Needed: 150 a year of a gear that passes the swing drive from a motor's pinion to the column of a mobile X-ray unit. Heights are from the underside of the mating teeth.

1. It meshes with a 100-tooth gear, 185 away, and a 20-tooth pinion, 105 away on nearly the opposite side. Both are module 2, 20 degrees, with teeth from 0 to at least 16 high.
2. It runs on one ball bearing, 15 x 35 x 11, whose inner ring is clamped on a fixed stud. The bearing stands from 3 to 14 high.
3. The gear must neither drop off the bearing nor ride up.
4. A fixed guard plate lies at 17. A stop block passes 1.5 below the teeth, no nearer than 75 to the gear's axis.
5. Up to 1,000 N on the teeth, in both directions.
6. Play at each mesh adds to the movement of the X-ray head, so keep it small.

The two centre distances leave one answer: 85 teeth, a pitch circle of 170. In C45 and 16 wide, 1,000 N stress a tooth to about 1,000 / (16 x 2 x 0.44) = 71 MPa. The teeth are cut only 0.05 thin, to keep the play down.

The bearing is held without screws. A lip, 2 thick with a 30 mm bore, lies on top of its outer ring, so that the gear hangs from it. A circlip in a 37 x 1.6 groove lies underneath and stops the gear from riding up. Seat and groove are cut in one chucking, which keeps the bearing square to its clip.

The groove ends only 1.4 above the teeth's underside, too little metal to back a circlip. A hub, 48 across, therefore reaches 3 below and leaves 4.4 under the groove. It stays well inside the 75 that the stop block needs. The top is flush with the teeth, 1 below the guard.

CAD program (CadQuery, mm):

```python
"""Idler gear."""

import math
import cadquery as cq

MODULE = 2
TEETH = (100, 85, 20)
GEAR_W = 16
BACKLASH = 0.05
IDLER_BEARING_Z = 3
IDLER_GROOVE = (37, 1.6)
IDLER = [(15, 14), (17.49, 14), (17.49, -2.5), (18, -3), (23.5, -3), (24, -2.5), (24, 0), (87, 0), (87, GEAR_W), (15, GEAR_W)]


def polar(r, angle):
    return r * math.cos(math.radians(angle)), r * math.sin(math.radians(angle))


def turned(profile):
    """Revolves a profile of (radius, z) about z."""
    return cq.Workplane("XZ").polyline(profile).close().revolve(360, (0, 0, 0), (0, 1, 0))


def gear(teeth, module=MODULE, backlash=BACKLASH):
    """An involute spur gear of 20 degrees with a tooth on +x."""
    pitch_r = module * teeth / 2
    base, root, tip = pitch_r * math.cos(math.radians(20)), pitch_r - 1.25 * module, pitch_r + module

    def involute(r):
        a = math.acos(base / r)
        return math.degrees(math.tan(a) - a)

    def half(r):
        return math.degrees((math.pi * module / 2 - backlash) / (2 * pitch_r)) + involute(pitch_r) - involute(r)

    radii = (root, (2 * root + tip) / 3, tip)
    profile = cq.Workplane("XY").moveTo(*polar(root, -half(root)))
    for k in range(teeth):
        at = 360 * k / teeth
        up, down = ([polar(r, at + s * half(r)) for r in radii] for s in (-1, 1))
        if k > 0:
            profile = profile.lineTo(*up[0])
        profile = profile.threePointArc(up[1], up[2]).lineTo(*down[2]).threePointArc(down[1], down[0])
    return profile.close()


def make_idler_gear():
    (lip, _), (d, width) = IDLER[0], IDLER_GROOVE
    hub = turned([(0, IDLER[3][1]), *IDLER[4:7], (0, 0)])
    bore = turned([(0, GEAR_W), (lip, GEAR_W), *IDLER[:4], (0, IDLER[3][1])])
    groove = cq.Workplane("XY", origin=(0, 0, IDLER_BEARING_Z - width)).circle(d / 2).extrude(width)
    return gear(TEETH[1]).extrude(GEAR_W).union(hub).cut(bore).cut(groove)


result = make_idler_gear()
```
